This piece clamps on top of a curved band round the calf and carries a sprung arm that shakes the muscle. The band's radii are 82 and 90 mm; measure from its axis and top face. The arm's 4 × 24 mm pin stands upright at 86 mm radius, its middle 12.5 mm up. Its fork is 18.6 mm tall, and a spring of 1 mm wire round the pin needs a seat for one leg.

Parked, the arm points 71 degrees off the line from pin to axis. Its outer face lies 4 mm outside the pin's centre line, with a 5 × 2 mm magnet 33 mm along. Swung in 45 degrees, its heel lands on a rubber strip 15 × 4 × 1.5 mm.

A loose jaw hooks into the band from outside, at 88 to 90 mm radius, and its heel bears on the piece from below at 96.5 to 98.5 mm; its M3 thread is at 94 mm radius. The clamp must hold 5 N along the band. Another slider passes inside the band, up to 2 mm below its top. Turned over, the piece must fit the other side of the leg. Its lead needs a clip. 20 a year.

Fitting either side of the leg settles the shape: top and bottom are alike. Two flanges, 25 mm apart over their outer faces, each can sit on the band. Each has a lip 1.5 mm high that bears on the band's inner edge and leaves 0.5 mm above the slider that passes beneath.

The same flanges hold the arm's pin, with a 19 mm gap for the fork. They are reamed in line to 3.97 mm, so the 4 mm dowel presses in. A 4.8 mm wall joins them and has the seats for the spring's leg and the rubber strip.

Outside the band an 8 mm boss takes a long M3 screw down to the jaw. Fingers give about 250 N there, of which some 100 N reach the band and hold about 40 N along it.

A wing 3.5 mm thick runs out behind the parked arm to carry the magnet and the lead's clip. Overhangs on both sides make sintered PA12 the natural choice.

CAD program (CadQuery, mm):

```python
"""Rider. It lies about its hinge. Either flange sits on the band, and its lip bears on the inner edge; the play is at the jaw."""

from math import acos, cos, degrees, radians, sin
import cadquery as cq

PUSH = 0.2
LEAD_IN = 0.5
M3_CLEAR = 3.4
TAPPING_PILOT = 1.8
TRACK_RI = 82
PIN_L = 24
PIN_SEAT = 3.97
LUG_T = 2.5
KNUCKLE_T = 2.5
LUG_GAP = PIN_L - 2 * LUG_T
FORK_H = LUG_GAP - 2 * PUSH
COIL_ROOM, HINGE_WINDOW = 7.6, (-3.8, 5.6)
HEEL_X = -0.2
BUFFER_W = 4
BUFFER_H = 15
BUFFER_T = 1.5
MAGNET_D, MAGNET_T = 5, 2  # two magnets hold an arm parked with 6 N, against 2.65 N from the spring
SPRING_WIRE = 1
COIL_R = 2.85
COIL_PITCH = 1.05
COIL_TURNS = 11
LEG_L, FIXED_LEG, ARM_LEG = 10, 105, 84  # the legs' headings when parked
PARK_R, SKIN_R = 73, 59  # the slider inside the band has a sensor arm with the same swing: radius of its head's face when parked, and its radius on this calf
PIVOT_R = 78.3
ARM_L = 52
PIEZO_T = 0.2
PLATE_T = 0.5
FILM_T = 0.2
WASHER_T = 1.5
SEAT_DEPTH = 2 * PLATE_T + PIEZO_T + WASHER_T
BALL_D = 5
BALL_Z = SEAT_DEPTH + BALL_D / 2
EXCITER_R = 86
BEAM_Y = (-4, 1.5)
BEAM_H = 9
BEAM_MAGNET = 33
RIDER_H, RIDER_W, RIDER_WALL, RIDER_RO, WING_T, RIDER_CLIP_AT = 25, 19, (0.7, 5.5), 98.5, 3.5, 17
LIP_HALF = 12
LIP_R = 80
LIP_H = 1.5
CLAMP_R = 94
CLAMP_BOSS_D = 8
LEDGE = 6.5
SCREW_BOSS = 6


def polar(radius, angle):
    return radius * cos(radians(angle)), radius * sin(radians(angle))


def slab(xs, ys, zs):
    """A box between two values on each axis."""
    size = [b - a for a, b in (xs, ys, zs)]
    return cq.Workplane("XY").box(*size, centered=False).translate((xs[0], ys[0], zs[0]))


def both(half):
    return -half, half


def corner(a, b, opposite):
    """The angle between two sides of a triangle."""
    return degrees(acos((a ** 2 + b ** 2 - opposite ** 2) / (2 * a * b)))


def arm_angle(face_radius):
    """Between the slider's sensor arm and the line from its pin to the band's axis; this piece's arm parks and stops at the same angles."""
    return corner(PIVOT_R, ARM_L, face_radius + FILM_T + BALL_Z)


ARM_SET = arm_angle(PARK_R) - arm_angle(SKIN_R)
BEAM = 180 - arm_angle(PARK_R)  # the heading of the parked arm from its hinge
COIL_ANGLE = 360 * COIL_TURNS + FIXED_LEG + 180 - ARM_LEG - ARM_SET
COIL_H = COIL_PITCH * COIL_ANGLE / 360
LEG_ROOM = FORK_H - 2 * KNUCKLE_T - COIL_H


def hinge_seats():
    """The room for fork and coil, the pin's holes and the seats of spring and buffer."""
    room = slab(both(COIL_ROOM / 2), HINGE_WINDOW, both(LUG_GAP / 2))
    pin = cq.Workplane("XY").circle(PIN_SEAT / 2).extrude(PIN_L, both=True)
    leg = (
        slab((0, LEG_L + 1), (0, COIL_R), both(LEG_ROOM / 2))
        .translate((0, -COIL_R - SPRING_WIRE / 2, -COIL_H / 2))
        .rotate((0, 0, 0), (0, 0, 1), FIXED_LEG)
    )
    buffer_y = HINGE_WINDOW[0] - BUFFER_W / 2
    buffer_half = BUFFER_W / 2 + LEAD_IN
    buffer = slab(
        (HEEL_X, HEEL_X + BUFFER_T),
        (buffer_y - buffer_half, buffer_y + buffer_half),
        both(BUFFER_H / 2 + LEAD_IN),
    )
    return room, pin, leg, buffer


half, edge = RIDER_H / 2, RIDER_W / 2
screw, face = CLAMP_R - EXCITER_R, BEAM_Y[0] - 2 * PUSH
flank = [(x - EXCITER_R, y) for x, y in (polar(radius, LIP_HALF) for radius in (LIP_R, TRACK_RI))]
flank += [(RIDER_WALL[1], edge), (RIDER_RO - EXCITER_R, edge - CLAMP_BOSS_D / 2)]
mirrored = [(x, -y) for x, y in flank]

flange = (
    cq.Workplane("XY", origin=(0, 0, LUG_GAP / 2))
    .polyline(mirrored + flank[::-1])
    .threePointArc((LIP_R - EXCITER_R, 0), mirrored[0])
    .close()
    .extrude(half - LUG_GAP / 2)
)
lip = (
    cq.Workplane("XY", origin=(-EXCITER_R, 0, half))
    .moveTo(*polar(LIP_R, -LIP_HALF))
    .lineTo(*polar(TRACK_RI, -LIP_HALF))
    .threePointArc((TRACK_RI, 0), polar(TRACK_RI, LIP_HALF))
    .lineTo(*polar(LIP_R, LIP_HALF))
    .threePointArc((LIP_R, 0), polar(LIP_R, -LIP_HALF))
    .close()
    .extrude(LIP_H)
)
flange = flange.union(lip)

# A wing behind the parked arm carries the magnet and the lead's clip
wing = slab((HINGE_WINDOW[1], BEAM_MAGNET + BEAM_H / 2), (face - WING_T, face), both(BEAM_H / 2))
clip = cq.Workplane("XZ", origin=(RIDER_CLIP_AT, face - LEDGE, 0))
catch = cq.Workplane("XZ", origin=(BEAM_MAGNET, BEAM_Y[0] - PUSH, 0))
wing = (
    wing.union(clip.circle(SCREW_BOSS / 2).extrude(-LEDGE))
    .cut(clip.circle(TAPPING_PILOT / 2).extrude(-(SCREW_BOSS - LEAD_IN)))
    .cut(catch.circle((MAGNET_D + PUSH) / 2).extrude(MAGNET_T))
    .rotate((0, 0, 0), (0, 0, 1), BEAM)
)

rider = (
    slab(RIDER_WALL, both(edge), both(LUG_GAP / 2))
    .union(flange)
    .union(flange.mirror("XY"))
    .union(cq.Workplane("XY").center(screw, 0).circle(CLAMP_BOSS_D / 2).extrude(LUG_GAP / 2, both=True))
    .union(wing)
)
for seat in hinge_seats():
    rider = rider.cut(seat)
rider = rider.cut(cq.Workplane("XY").center(screw, 0).circle(M3_CLEAR / 2).extrude(half, both=True))

result = rider
```
